The alternator of a generator set lies in a folded steel channel, which is narrower than the spacing of the two rubber mounts below it. This part bridges the difference.

Take the shaft line and the middle of the channel's length as datum. The mounts' top faces lie 225 mm below the shaft, 190 mm to either side of it, at mid-length. Each is 52 mm across with an upright M12 thread. The channel is 292 mm long and 300 mm wide, but its bent edges lift away from 130 mm off centre. The channel sits on top.

Each mount carries a quarter of 770 kg. Allow three times that for a forklift's set-down: 5.7 kN. There is steady shaking at 25 and 50 Hz, with dust and rain. Quantity is 300 a year.

Both mounts lie outside the channel, so the plate works as two short cantilevers, each 190 - 130 = 60 mm long. Flat S235 is enough: it is laser cut, welded to the channel and painted afterwards.

The thickness is 8 mm. From the mount's 52 mm seat the load spreads to about 52 + 2 x 60 = 172 mm of width where the channel begins to bear. The stress there is 5700 x 60 / (172 x 8² / 6) = 186 MPa, under the 235 MPa of the steel. A 6 mm plate would see 331 MPa and bend for good.

Its length of 292 mm matches the channel, which gives the seams their full run. Beyond 165 mm from the centre the plate narrows to 100 mm at its tips, since the outer corners carry nothing.

Two holes of 13.5 mm take the M12 bolts, with 1.5 mm of play for welding and mounts.

The model, in OpenSCAD:

```openscad
// Sole plate, in the generator set's own frame: the shaft runs along x at y = 0, z = 650,
// and the middle of the channel's length is at x = 438.

$fn = 96;

REAR_BEARER = [438, 190, 385];  // x and y of the mounts, and the height that they stand on
MOUNT_HEIGHT = 40;
SOLE_T = 8;
CLEAR_12 = 13.5;

x = REAR_BEARER[0];
y = REAR_BEARER[1];
top = REAR_BEARER[2];

module outline() {
    offset(r = 15)
        offset(delta = -15)
            polygon([
                [50, -y - 28], [146, -165], [146, 165], [50, y + 28],
                [-50, y + 28], [-146, 165], [-146, -165], [-50, -y - 28]
            ]);
}

translate([x, 0, top + MOUNT_HEIGHT])
    linear_extrude(height = SOLE_T)
        difference() {
            outline();
            for (v = [-y, y])
                translate([0, v])
                    circle(d = CLEAR_12);
        }
```
